A robot's battery of 18.5 kg lies on a tray and must stay there over rough ground. Two equal hold-downs share the work.

- Datum: the tray's top, at the battery's middle. Along x the battery runs from -200 to +200.
- It rests on foam, which is 3 mm thick free and should be squeezed to 2.
- Each hold-down crosses the battery along x in a recess 31 wide, whose floor is then 145 above the tray. The recess's end edges have 1.5 mm chamfers.
- Nothing may stand above 147.
- M5 threads wait under the tray at x = ±220, on the recess's centre line.
- Load: 5 g upward, 910 N for both hold-downs together.
- Dry, closed bay.
- 100 a year.

Each foot holds 910 / 4 = 228 N. I bend one strip of 2 mm 5052-H32, 30 wide, into a hat: it suits 100 a year without tooling, and it fits the 31 mm recess flush with the battery's top.

The underside of the bridge is 145 above the tray, so tightening the screws squeezes the foam to 2 mm and no further. The legs stand 0.5 mm off the battery at each end. The inside bend radius is 2 mm, which clears the battery's chamfered edges; a sharp edge would foul it.

The feet reach out to x = ±233.5, with 6.6 mm holes at ±220 to take up bending error. From the edge of an M5 cap head to the leg's middle is about 14 mm. So under a bare head the foot sees 228 x 14 / 20 mm³ = 160 MPa. That is below the typical yield of 193, but the sheet is only guaranteed 130 to 160, depending on the standard it is bought to. The foot can thus be overloaded by up to 30 MPa. So each screw gets a steel washer 5.5 x 20 x 2 under its head: the lever falls to 8.5 mm, and the stress to 228 x 8.5 / 20 = 97 MPa, which is below even the 130. The washer's edge, at x = 210, is clear of the bend, which ends at 204.5.

The part in FreeCAD (millimetres):

```python
"""Battery strap. Its origin lies on the tray's top, on the centre line of its own recess, 100 mm to one side of the battery's middle."""

import FreeCAD as App
import Part
from FreeCAD import Vector

STRAP_T = 2
CLEAR = {3: 3.4, 4: 4.5, 5: 5.5, 6: 6.6, 8: 9}  # clearance holes
BATTERY = (400, 340, 145)
STRAP_W = 30
STRAP_FOOT = 32
STRAP_SCREW_X = BATTERY[0] / 2 + 20
PAD_SQUEEZED = 2
STRAP_H = PAD_SQUEEZED + BATTERY[2]

leg = BATTERY[0] / 2 + 0.5 + STRAP_T / 2
end = leg + STRAP_FOOT
inner, outer = leg - STRAP_T / 2, leg + STRAP_T / 2

# section of the sheet with sharp bends
right = [
    (inner, STRAP_H - STRAP_T),
    (inner, 0),
    (end, 0),
    (end, STRAP_T),
    (outer, STRAP_T),
    (outer, STRAP_H),
]
outline = right + [(-x, z) for x, z in reversed(right)]
points = [Vector(x, -STRAP_W / 2, z) for x, z in outline]
section = Part.Face(Part.makePolygon(points + points[:1]))
part = section.extrude(Vector(0, STRAP_W, 0))


def bend_edges(shape, places):
    """Edges across the strap at the given distances from its middle and heights."""
    return [
        e for e in shape.Edges
        if abs(e.CenterOfMass.y) < 0.01
        and any(abs(abs(e.CenterOfMass.x) - x) < 0.01 and abs(e.CenterOfMass.z - z) < 0.01 for x, z in places)
    ]


# bent at an inside radius of the sheet's thickness
part = part.makeFillet(2 * STRAP_T, bend_edges(part, [(inner, 0), (outer, STRAP_H)]))
part = part.makeFillet(STRAP_T, bend_edges(part, [(outer, STRAP_T), (inner, STRAP_H - STRAP_T)]))

for x in (-STRAP_SCREW_X, STRAP_SCREW_X):
    # for M5, with a steel washer 5.5 x 20 x 2 under the head
    part = part.cut(Part.makeCylinder(CLEAR[6] / 2, STRAP_T + 2, Vector(x, 0, -1)))

result = part
Part.show(result)
```
